- Keeps two ball bearings apart on a hollow gear shaft in a robot's wrist, and passes thrust from one to the other.
- Shaft: Ø45.02, turning at up to about 1,800 rpm. The part turns with it.
- Bearings: two 6909 (45 × 68 × 12). Measured from the near face of the first, the second begins at 60 mm.
- Each inner ring's shoulder is Ø52.4. The outer rings stand still and must not be touched. They have 0.05 mm of end play in all, between the housing's shoulder before the first and a fixed tube behind the second.
- Thrust: up to 840 N from the bevel gears, entering at the first inner ring and leaving through the second bearing.
- A shim pack beyond the second bearing takes up small differences in length.
- Greased, enclosed space. 300 needed a year.

The gap between the bearings is 60 − 12 = 48 mm, and that is the length. The bore is 45.2 mm, which slides over the 45.02 mm shaft without needing a fit of its own.

The outside is the one free size. At 51 mm it stays inside the 52.4 mm shoulder, so it bears on the inner rings alone and cannot rub the seals or outer rings. That leaves a 2.9 mm wall and 438 mm² of section. At 840 N the stress is 1.9 MPa, so plain C45 does without heat treatment.

It is turned from hollow bar, with 0.3 mm chamfers inside and outside. The shims fill only the stack on the shaft. A long spacer would use up the outer rings' 0.05 mm of end play, so I hold the length to 0.02 mm in turning.

The model, in build123d:

```python
"""Quill spacer. The first bearing's near face lies at z = 58, so the spacer runs from z = 70 to 118."""

import math
from typing import NamedTuple
from build123d import *

BEARINGS = {"6010": (50, 80, 16, 260), "6202": (15, 35, 11, 45), "6203": (17, 40, 12, 65), "6205": (25, 52, 15, 130), "6207": (35, 72, 17, 290),
            "6802": (15, 24, 5, 7), "6806": (30, 42, 7, 26), "6807": (35, 47, 7, 30), "6812": (60, 78, 10, 105), "6902": (15, 28, 7, 16), "6909": (45, 68, 12, 130)}


def bends(corners):
    """For each corner (u, v, radius) of an outline: where its arc begins, its middle and its end."""
    points = [Vector(c[0], c[1]) for c in corners]
    for k, corner in enumerate(corners):
        here, radius = points[k], corner[2] if len(corner) > 2 else 0
        back, ahead = (points[k - 1] - here).normalized(), (points[(k + 1) % len(points)] - here).normalized()
        half = math.acos(max(-1, min(1, back.dot(ahead)))) / 2
        if radius:
            reach = radius / math.tan(half)
            yield here + back * reach, here + (back + ahead).normalized() * (radius / math.sin(half) - radius), here + ahead * reach
        else:
            yield here, None, here


def anticlockwise(corners):
    return corners if sum(a[0] * b[1] - a[1] * b[0] for a, b in zip(corners, [*corners[1:], corners[0]])) > 0 else corners[::-1]


def outline(corners):
    """A sketch face from corners (u, v) or (u, v, radius)."""
    arcs, edges = list(bends(anticlockwise(corners))), []
    for (start, middle, end), following in zip(arcs, arcs[1:] + arcs[:1]):
        if middle is not None:
            edges.append(Edge.make_three_point_arc(start, middle, end))
        if (following[0] - end).length > 1e-6:
            edges.append(Edge.make_line(end, following[0]))
    return Face(Wire(edges))


def steps(start, *lengths):
    """The line of a turned piece from (diameter, up to) pairs."""
    line = []
    for d, end in lengths:
        line += [(d, start), (d, end)]
        start = end
    return line


class Turned(NamedTuple):
    """A turned piece: its outside and its bore as (diameter, z) from bottom to top. Square outer corners are chamfered, except at the levels in plain."""
    outside: list
    inside: list = ()
    chamfer: float = 0.5
    plain: tuple = ()

    def line(self, bore=False):
        points, side = (self.inside, -1) if bore else (self.outside, 1)
        far = 9999 if bore else 0
        points, out = [(far, points[0][1]), *points, (far, points[-1][1])], []
        for a, b, c in zip(points, points[1:], points[2:]):
            size = min(self.chamfer, abs(a[0] - c[0]) / 5)
            if b[1] in self.plain:
                out.append(b)
            elif a[1] == b[1] and b[0] == c[0] and side * (b[0] - a[0]) > 0.4:
                out += [(b[0] - 2 * side * size, b[1]), (b[0], b[1] + size)]
            elif a[0] == b[0] and b[1] == c[1] and side * (b[0] - c[0]) > 0.4:
                out += [(b[0], b[1] - size), (b[0] - 2 * side * size, b[1])]
            else:
                out.append(b)
        return out

    def section(self):
        outside = self.line()
        inside = self.line(True) if self.inside else [(0, outside[0][1]), (0, outside[-1][1])]
        return Plane.XZ * outline([(d / 2, z) for d, z in outside + inside[::-1]])


QUILL_D = 45
QUILL_BEARINGS = (58, 118)
QUILL_SPACER = Turned(steps(QUILL_BEARINGS[0] + BEARINGS["6909"][2], (51, QUILL_BEARINGS[1])), steps(QUILL_BEARINGS[0] + BEARINGS["6909"][2], (QUILL_D + 0.2, QUILL_BEARINGS[1])), 0.3)

with BuildPart() as piece:
    revolve(QUILL_SPACER.section(), Axis.Z)

result = piece.part
```
